The compartment of a driverless truck needs a top, 150 a year, level at 826 mm above ground, from x = 55 to 178 mm ahead of the fork heel and within 467 mm of the centreline. Supports end at 823 mm: side flanges with M6 threads at x = 85 and 155, y = ±450; a beam under the mast; the rear wall; and a tongue at x = 174 to 178, y = 237 to 377. The mast's M10 screws pass at x = 84 and 136, y = ±56, with its cables at (110, 0). A battery of x 62 to 170, y 192 to 422 lifts out with 1 mm of play, and its 235 N may be set down on the opening's edge. A 22 mm key switch sits at (105, -300). A cover plate needs M6 threads at (164, ±120), with no access below. Behind, between uprights 308 mm apart outside, lifting parts rise to 755 mm and must not trap a finger.

Flat, with many openings and one flange, the deck suits 3 mm S235, laser-cut and bent once. It is 928 mm wide.

The battery's opening is 110 x 232 mm and leaves strips of only 7 mm in front and 6 mm behind. The rear one lies on the wall. The front one lies on the tongue, with 46 mm free at each end. The strip only rests on the tongue, so each free length is clamped at its outer end alone. There 235 N in the middle gives 3 x 235 x 46 / 16 = 2,030 N mm, or about 193 MPa in a section of 7 x 3 mm, which S235 still bears, with a yield point of 235 MPa.

Between the uprights a flap 304 mm wide is bent down to 785 mm. It closes most of the gap and still stays 30 mm above the raised parts, so a finger isn't crushed.

Two holes of 8.7 mm take M6 clinch nuts, since nobody can hold a nut below once the deck is on.

The part in FreeCAD (millimetres):

```python
"""Deck."""

import math
import FreeCAD as App
import Part
from FreeCAD import Vector

SIDES = (-1, 1)  # right, left
CLINCH = {4: (5.4, 7.9, 2), 6: (8.7, 11, 4)}  # self-clinching nuts by thread: hole, body, height
LIFT = 120
CHEEK_TOP = 635
BODY_HALF = 470
BODY_X = 55
SEAM_X = 178
DECK_TOP = 826
WALL_T = 3
DECK_T = 3
DECK_Z = DECK_TOP - DECK_T
FLAP_Z = CHEEK_TOP + LIFT + 30  # the deck's flap leaves room for a finger over the raised cheeks (ISO 13854)
UPRIGHT_Y = 118
UPRIGHT_DEPTH = 36
UPRIGHT_OUT = UPRIGHT_Y + UPRIGHT_DEPTH
DECK_SCREWS = [(x, s * 450) for s in SIDES for x in (85, 155)]
BATTERY_XS, BATTERY_YS = (62, 170), (192, 422)  # its case holds three rows of five 50 Ah cells of 39 x 148 x 95, with the protection board beside them
BATTERY_PLAY = 1
KEY_AT = (105, -300)
CROWN_SCREWS = [(164, s * 120) for s in SIDES]
MAST_X = 110
FOOT_SCREWS = [(MAST_X + x, y) for x in (-26, 26) for y in (-56, 56)]
CABLE_WAY = 44


def block(xs, ys, zs, radius=0):
    box = Part.makeBox(xs[1] - xs[0], ys[1] - ys[0], zs[1] - zs[0], Vector(xs[0], ys[0], zs[0]))
    if radius:
        upright = [e for e in box.Edges if e.BoundBox.ZLength > (zs[1] - zs[0]) / 2]
        box = box.makeFillet(radius, upright)
    return box


def holes(diameter, start, end, spots):
    return [Part.makeCylinder(diameter / 2, end - start, Vector(x, y, start)) for x, y in spots]


half, r, flap = BODY_HALF - 2 * WALL_T, 2 * DECK_T, UPRIGHT_OUT - 2

deck = block((BODY_X, SEAM_X), (-half, half), (DECK_Z, DECK_TOP), 3)
deck = deck.cut(block((BODY_X, BODY_X + r + DECK_T), (-flap - DECK_T, flap + DECK_T), (DECK_Z, DECK_TOP)))

# the bent flap
bend_x, bend_z = BODY_X + r, DECK_TOP - r
inner = r - DECK_T
diagonal = math.sqrt(0.5)


def at(x, z):
    return Vector(x, -flap, z)


section = Part.Wire([
    Part.LineSegment(at(bend_x + DECK_T, DECK_TOP), at(bend_x, DECK_TOP)).toShape(),
    Part.Arc(at(bend_x, DECK_TOP), at(bend_x - r * diagonal, bend_z + r * diagonal), at(BODY_X, bend_z)).toShape(),
    Part.LineSegment(at(BODY_X, bend_z), at(BODY_X, FLAP_Z)).toShape(),
    Part.LineSegment(at(BODY_X, FLAP_Z), at(BODY_X + DECK_T, FLAP_Z)).toShape(),
    Part.LineSegment(at(BODY_X + DECK_T, FLAP_Z), at(BODY_X + DECK_T, bend_z)).toShape(),
    Part.Arc(at(BODY_X + DECK_T, bend_z), at(bend_x - inner * diagonal, bend_z + inner * diagonal), at(bend_x, DECK_Z)).toShape(),
    Part.LineSegment(at(bend_x, DECK_Z), at(bend_x + DECK_T, DECK_Z)).toShape(),
    Part.LineSegment(at(bend_x + DECK_T, DECK_Z), at(bend_x + DECK_T, DECK_TOP)).toShape(),
])
deck = deck.fuse(Part.Face(section).extrude(Vector(0, 2 * flap, 0))).removeSplitter()

battery_xs, battery_ys = ((low - BATTERY_PLAY, high + BATTERY_PLAY) for low, high in (BATTERY_XS, BATTERY_YS))
cuts = [block(battery_xs, battery_ys, (DECK_Z, DECK_TOP), 7)]
for diameter, spots in ((6.6, DECK_SCREWS), (11, FOOT_SCREWS), (CABLE_WAY + 6, [(MAST_X, 0)]), (22.5, [KEY_AT]), (CLINCH[6][0], CROWN_SCREWS)):
    cuts += holes(diameter, DECK_Z, DECK_TOP, spots)

result = deck.cut(cuts)
Part.show(result)
```
